This little shaft takes the last axis of a robot's drive from a belt pulley to a mitre gear inside the wrist. Datum: the point where the two gears' axes cross; distances run outwards along the shaft.

- Mitre gear: bore 8, from 12 to 25.5, with its back face held at 25.5. M4 set screw at 21.5.
- Two ball bearings, 10 × 22 × 6, at 27 to 33 and 49 to 55.
- Pulley: bore 8, from 57.9 to 78.1, belt centred at 71.8. M4 set screw at 61.7.

The shaft turns at up to 3,750 rpm in both directions and passes 1 N m at peak. The belt pulls sideways with about 200 N. It must not shift lengthwise, or the gears lose their mesh. It runs in a greasy, closed space. 200 a year.

Everything that must not shift gets a shoulder. A 13 mm collar between 25.5 and 27 has the mitre gear's back on one side and the inner bearing on the other. A circlip in a groove at 55 holds the outer bearing, and the 10 mm seat ends at 57.9, where the pulley stops.

The shaft is 65 long, turned from C45 bar in two chuckings. The bearings' seat is ground to 10.005 for a light press; both ends are 7.98 for the 8 mm bores.

The belt's pull decides at the step by the pulley, 13.9 mm from the belt's middle: 200 × 13.9 / (π × 7.98³ / 32) = 56 MPa, reversing with each turn, which C45 stands. The 1 N m adds only about 10 MPa of shear. Flats 0.5 deep and 6 long take the set screws, so they can't slip or raise a burr that jams the bore.

The model, in build123d:

```python
"""Mitre shaft."""

import math
from collections import namedtuple
from build123d import *

UP = (0, 0, 1)
RIGHT = (1, 0, 0)
FRONT = (0, 1, 0)
FIT = 0.04  # play of a pilot, taken off the shaft
LEAD = 0.5
K5 = 0.01  # a bearing's ground seat on its shaft
MARK_W = 6
MARK_DEPTH = 4
Thread = namedtuple("Thread", "pitch clear head counterbore key")
METRIC = {
    3: Thread(0.5, 3.4, 5.5, 6.5, 2.5), 4: Thread(0.7, 4.5, 7, 8, 3), 5: Thread(0.8, 5.5, 8.5, 10, 4),
    6: Thread(1, 6.6, 10, 11, 5), 8: Thread(1.25, 9, 13, 15, 6), 10: Thread(1.5, 11, 16, 18, 8),
    12: Thread(1.75, 13.5, 18, 20, 10), 16: Thread(2, 17.5, 24, 26, 14), 18: Thread(1, 19, 24, 26, 14),
}
Ring = namedtuple("Ring", "bore outside width")
PULLEY_X = 57.5
PULLEY_HUB_L = 7.5
STUB_D, STUB_FLAT, STUB_END = 8, 3.5, 77  # the shaft ends that carry pulleys and mitre gears
TRUNNION_XS = (27, 34, 40, 45)
FORK_BEARING, MITRE_BEARING = Ring(35, 55, 10), Ring(10, 22, 6)
MITRE_BACK = 25.5
Holes = namedtuple("Holes", "kind size spots way depth sink", defaults=(0,))
Round = namedtuple("Round", "at way d depth cored fit lead", defaults=(0, False, LEAD))
Groove = namedtuple("Groove", "at way d width bore")
Pocket = namedtuple("Pocket", "at way width length depth radius", defaults=(10,))
Mark = namedtuple("Mark", "at way along length depth", defaults=(MARK_DEPTH,))
Turned = namedtuple("Turned", "start outside inside grooves sharp", defaults=((), (), ()))
ABOVE = (Align.CENTER, Align.CENTER, Align.MIN)
ORIGIN = (0, 0, 0)


def facing(at, way):
    return Plane(at, x_dir=FRONT if way[0] else RIGHT, z_dir=way)


def seat(at, way=UP, turn=0):
    return facing(at, way).location * Rot(0, 0, turn)


def tap_drill(size):
    return round(size - METRIC[size].pitch + 0.01, 1)


def drilled_depth(holes):
    """How deep the drill's full diameter goes."""
    return holes.depth + {"tap": 2.5 * METRIC.get(holes.size, METRIC[4]).pitch, "ream": 2}.get(holes.kind, 0)


def hole_profile(holes):
    r, depth = holes.size / 2, holes.depth
    if holes.kind in ("tap", "ream"):
        core, floor = tap_drill(holes.size) / 2 if holes.kind == "tap" else r, drilled_depth(holes)
        return [(0, 0), (r, 0), *[(r, -depth), (core, -depth)] * (core < r), (core, -floor), (0, -floor - core * math.tan(math.radians(20)))]
    if holes.kind in ("clear", "sunk"):
        r = METRIC[holes.size].clear / 2
    mouth = [(r, 0)]
    if holes.kind == "sunk":
        mouth = [(1.125 * holes.size, 0), (r, r - 1.125 * holes.size)]
    elif holes.sink:
        head = METRIC[holes.size].counterbore / 2
        mouth = [(head, 0), (head, -holes.sink), (r, -holes.sink)]
    return [(0, 0), *mouth, (r, -depth), (0, -depth)]


def round_profile(cut):
    r, lead = cut.d / 2, cut.lead * cut.fit
    return [(0, 0), (r + lead, 0), *[(r, -lead)] * cut.fit, (r, -cut.depth), (0, -cut.depth)]


def stepped(piece, inside=False):
    """The (radius, z) line along the steps, with a lead-in on each edge that stands out."""
    line, out = [], -1 if inside else 1
    steps = (piece.inside or [(0, piece.outside[-1][1])]) if inside else piece.outside
    for k, (d, end) in enumerate(steps):
        r, begin = d / 2, steps[k - 1][1] if k else piece.start
        first = d > 0 and (k == 0 or out * (d - steps[k - 1][0]) > 4 * LEAD)
        last = d > 0 and end not in piece.sharp and (k == len(steps) - 1 or out * (d - steps[k + 1][0]) > 4 * LEAD)
        line += [(r - out * LEAD, begin), (r, begin + LEAD)] if first else [(r, begin)]
        line += [(r, end - LEAD), (r - out * LEAD, end)] if last else [(r, end)]
    return line


def outline(points, radius=0):
    """A polygon; radius rounds all its corners, or is a list with one for each."""
    with BuildSketch() as sketch:
        with BuildLine():
            Polyline(*points, close=True)
        make_face()
        radii = radius if isinstance(radius, list) else [radius] * len(points)
        for size in sorted(set(radii) - {0}):
            fillet([sketch.vertices().sort_by_distance((*point, 0))[0] for point, r in zip(points, radii) if r == size], size)
    return sketch.sketch


def oblong(width, length, radius=0, at=(0, 0)):
    return outline([(at[0] + u * width / 2, at[1] + v * length / 2) for u, v in ((1, 1), (-1, 1), (-1, -1), (1, -1))], radius)


def key_slot(width, length, turn=90):
    with BuildSketch() as slot:
        SlotOverall(length, width, rotation=turn)
    return slot.sketch


def revolved(profile, radius=0):
    with BuildPart() as solid:
        revolve(Plane.XZ * outline(profile, radius), Axis.Z)
    return solid.part


def rod(d, length, at=ORIGIN, way=UP, mode=Mode.ADD):
    with Locations(seat(at, way)):
        Cylinder(d / 2, length, align=ABOVE, mode=mode)


def tube(outside, bore, z0, z1, mode=Mode.ADD):
    add(revolved([(bore / 2, z0), (outside / 2, z0), (outside / 2, z1), (bore / 2, z1)]), mode=mode)


def spun(profile, at=ORIGIN, way=UP, radius=0, mode=Mode.ADD):
    add(seat(at, way) * revolved(profile, radius), mode=mode)


def prism(sketch, length, at=ORIGIN, way=UP, mode=Mode.ADD):
    extrude(facing(at, way) * sketch, length, dir=way, mode=mode)


def machine(cuts):
    for cut in cuts:
        if isinstance(cut, Holes):
            drill = revolved(hole_profile(cut))
            with Locations(*[seat(spot, cut.way) for spot in cut.spots]):
                add(drill, mode=Mode.SUBTRACT)
        elif isinstance(cut, Round):
            spun(round_profile(cut), cut.at, cut.way, mode=Mode.SUBTRACT)
        elif isinstance(cut, Groove):
            rod(cut.d, cut.width, cut.at, tuple(-v for v in cut.way), Mode.SUBTRACT)
        elif isinstance(cut, Pocket):
            prism(oblong(cut.width, cut.length, cut.radius), -cut.depth, cut.at, cut.way, Mode.SUBTRACT)
        elif isinstance(cut, Mark):
            extrude(Plane(cut.at, x_dir=cut.along, z_dir=cut.way) * key_slot(MARK_W, cut.length, 0), -cut.depth, dir=cut.way, mode=Mode.SUBTRACT)
        else:
            extrude(facing(cut.at, cut.way) * oblong(cut.width, cut.length, cut.radius), 7, both=True, mode=Mode.SUBTRACT)


def lathe(piece):
    spun(stepped(piece) + stepped(piece, inside=True)[::-1])
    for z, width, d in piece.grooves:
        tube(d + 10, d, z, z + width, Mode.SUBTRACT)


TRUNNION_END = TRUNNION_XS[3] + FORK_BEARING.width
MITRE_SHAFT_START = 12
CLIP_GROOVE = 9.6
MITRE_SHAFT = Turned(MITRE_SHAFT_START, [(STUB_D - FIT / 2, MITRE_BACK), (13, TRUNNION_XS[0]), (MITRE_BEARING.bore + K5 / 2, PULLEY_X + 0.4), (STUB_D - FIT / 2, STUB_END)], grooves=[(TRUNNION_END, 1.1, CLIP_GROOVE)])
MITRE_SHAFT_CUTS = [Pocket((STUB_D / 2, 0, z), RIGHT, 24, 6, STUB_D / 2 - STUB_FLAT, 2.5) for z in (MITRE_BACK - 4, PULLEY_X + 0.4 + PULLEY_HUB_L / 2)]
piece = MITRE_SHAFT
cuts = MITRE_SHAFT_CUTS

with BuildPart() as part:
    lathe(piece)
    machine(cuts)

result = part.part
```
